This piece joins a drone's motor to the end of its arm. Datum: the motor's axis (z, up) where it crosses the arm's centre line (x, outward).

- Motor: base at z = 25, 47 across, four M4 threads 5 deep on a 40 circle at 45°. Screws are M4 x 10, driven from below.
- Arm: aluminium tube ending at x = -22, outside 34 wide and 31 high with 14 mm bevels, wall 0.8. Seen from the free end it is turned 3° clockwise. A 3 mm pin crosses it upright, 20 from its end.
- End cap at x = 23: M3 screws at y ±5.5, z 3; a 7.7 peg, 5 long, at z 18; a 6 mm cable bush at z -4.

Three connectors, 5 x 18, lie side by side under the motor, with leads from the tube. Loads: 69 N lift, 2.2 N m. Outdoors, 400 a year.

The motor must stand 3° off the tube's upright, and one solid piece fixes that angle for good. I mill it from a 6061-T6 block, then tumble and anodise it.

The body is 45 long, 36 wide and 42 high, with a V-shaped underside. A spigot, turned by the 3°, enters the tube for 32 mm with 0.15 mm all round for adhesive. The 3 mm cross pin backs up the bond. A 22 mm bore through the spigot passes the leads and still leaves 1.1 mm under the bevels; it narrows to 17 mm in the body.

A pocket 34 x 17 mm, open at the top, takes the connectors. A shallower one across it removes weight and leaves metal at the four motor screws. There the seat is 6 mm thick, so a 10 mm screw enters the motor by 4 mm. Bores of 9 mm from below admit head and key.

The end face has two M3 threads, an 8 mm hole for the peg and a 6.5 mm one for the bush.

The part in build123d (millimetres):

```python
"""Motor mount CCW."""

import math
from functools import cache
from build123d import *

CLEAR = {2.5: 2.9, 3: 3.4, 4: 4.5}  # ISO 273 medium
LEAD_IN = 0.5
ARM_REACH = 365
ARM_H = 31
SEAM_X = 28
TUBE_WALL, TUBE_R, GLUE_GAP = 0.8, 2.6, 0.15
SPIGOT_PIN, SPIGOT_PIN_IN = (3, 32), 20  # a spring pin through both walls of the tube backs up the bond at each end
MOUNT_BORE = 17
MOUNT_BORE_IN = 12
SPIGOT_BORE = 22
TUBE_L = 315
TUBE_TIP = (17, ARM_H / 2, 14)
MOTOR_ROLL = 3
MOUNT_BACK, MOUNT_END = SEAM_X + TUBE_L - ARM_REACH, 23
MOUNT_Y, MOUNT_TOP, MOUNT_KEEL, MOUNT_KEEL_Y = 18, 25, -17, 2.5
MOUNT_CHINE = MOUNT_KEEL + MOUNT_Y - MOUNT_KEEL_Y
MOUNT_SPIGOT_L = 32
MOUNT_POCKET, MOUNT_POCKET_R, MOUNT_POCKET_FLOOR = (34, 17), 4.5, -9
MOUNT_RELIEF, MOUNT_RELIEF_FLOOR = (16.5, 33), 0
MOUNT_SEAT_Z, MOUNT_SCREW_ROOM = 19, 9
CAP_SCREWS = [(-5.5, 3), (5.5, 3)]
PEG_D = 8
PEG_Z = 18
AERIAL_Z = -4
AERIAL_BORE = 6.5
MOTOR_PCD = 40
CUT = Mode.SUBTRACT


def shape(corners):
    """A face through corners (x, y) or (x, y, radius)."""
    if sum(a[0] * b[1] - b[0] * a[1] for a, b in zip(corners, [*corners[1:], corners[0]])) < 0:
        corners = corners[::-1]
    with BuildSketch() as sketch:
        Polygon(*[c[:2] for c in corners], align=None)
        for x, y, r in (c for c in corners if len(c) > 2):
            fillet(sketch.vertices().sort_by_distance((x, y, 0))[0], r)
    return sketch.sketch


def both_sides(half, axis=0):
    """Corners, followed by their mirror images in that coordinate."""
    return [*half, *[tuple(-v if i == axis else v for i, v in enumerate(c)) for c in reversed(half)]]


def prism(plane, outline, start, end, mode=Mode.ADD):
    """Extrudes an outline that lies in the plane from start to end along its normal."""
    face = shape(outline) if isinstance(outline, list) else outline
    extrude(plane.offset(start) * face, amount=end - start, dir=plane.z_dir, mode=mode)


def pad(w, h, r, x=0, y=0):
    return shape([(x + i * w / 2, y + j * h / 2, r) for i, j in ((-1, -1), (1, -1), (1, 1), (-1, 1))])


def bevelled(w, h, c, r=0):
    """The arm's section: half width, half height, bevel, radius of its corners."""
    return shape(both_sides([(*corner, r) if r else corner for corner in ((w - c, -h), (w, c - h), (w, h - c), (w - c, h))]))


def rods(points, way, d, length, mode=Mode.ADD):
    """Cylinders that start at the points and run that way."""
    add([Solid.make_cylinder(d / 2, length, Plane(p, z_dir=way)) for p in points], mode=mode)


def holes(points, way, d, depth):
    rods(points, way, d, depth, CUT)


def polar(r, angle):
    return (r * math.cos(math.radians(angle)), r * math.sin(math.radians(angle)))


def ring(count, pcd, start=0):
    return [polar(pcd / 2, start + 360 * k / count) for k in range(count)]


def at_height(points, z):
    return [(x, y, z) for x, y in points]


MOTOR_HOLES = ring(4, MOTOR_PCD, 45)
MOUNT_SECTION = both_sides([(MOUNT_KEEL_Y, MOUNT_KEEL), (MOUNT_Y, MOUNT_CHINE), (MOUNT_Y, MOUNT_TOP)])


def tube_section(size, under=0):
    """The tube's section, so far under its skin."""
    w, h, c = size
    return bevelled(w - under, h - under, c - (2 - math.sqrt(2)) * under, TUBE_R - under)


def mount_pin(hand):
    """Where the pin's hole starts, and its way: upright in the tube, round which the mount is rolled."""
    way = Vector(0, 0, 1).rotate(Axis.X, hand * MOTOR_ROLL)
    return tuple(Vector(MOUNT_BACK - SPIGOT_PIN_IN, 0, 0) - way * ARM_H / 2), tuple(way)


def motor_mount(hand):
    with BuildPart() as mount:
        prism(Plane.YZ, MOUNT_SECTION, MOUNT_BACK, MOUNT_END)
        prism(Plane.YZ, tube_section(TUBE_TIP, TUBE_WALL + GLUE_GAP).rotate(Axis.Z, hand * MOTOR_ROLL), MOUNT_BACK - MOUNT_SPIGOT_L, MOUNT_BACK)
        chamfer(mount.edges().group_by(Axis.X)[0], LEAD_IN)
        prism(Plane.XY, pad(*MOUNT_POCKET, MOUNT_POCKET_R), MOUNT_POCKET_FLOOR, MOUNT_TOP, CUT)
        prism(Plane.XY, pad(*MOUNT_RELIEF, MOUNT_POCKET_R), MOUNT_RELIEF_FLOOR, MOUNT_TOP, CUT)
        holes([(MOUNT_BACK - MOUNT_SPIGOT_L, 0, 0)], (1, 0, 0), MOUNT_BORE, MOUNT_SPIGOT_L + MOUNT_BORE_IN)
        holes([(MOUNT_BACK - MOUNT_SPIGOT_L, 0, 0)], (1, 0, 0), SPIGOT_BORE, MOUNT_SPIGOT_L)
        start, way = mount_pin(hand)
        holes([start], way, SPIGOT_PIN[0], ARM_H)
        holes([(MOUNT_END, 0, AERIAL_Z)], (-1, 0, 0), AERIAL_BORE, MOUNT_END)
        holes([(MOUNT_END, 0, PEG_Z)], (-1, 0, 0), PEG_D, MOUNT_END)
        holes(at_height(MOTOR_HOLES, MOUNT_TOP), (0, 0, -1), CLEAR[4], MOUNT_TOP)
        holes(at_height(MOTOR_HOLES, MOUNT_SEAT_Z), (0, 0, -1), MOUNT_SCREW_ROOM, MOUNT_SEAT_Z - MOUNT_KEEL)
        holes([(MOUNT_END, y, z) for y, z in CAP_SCREWS], (-1, 0, 0), 3, 11)
    return mount.part


@cache
def make_motor_mount_ccw():
    return motor_mount(-1)


result = make_motor_mount_ccw()
```
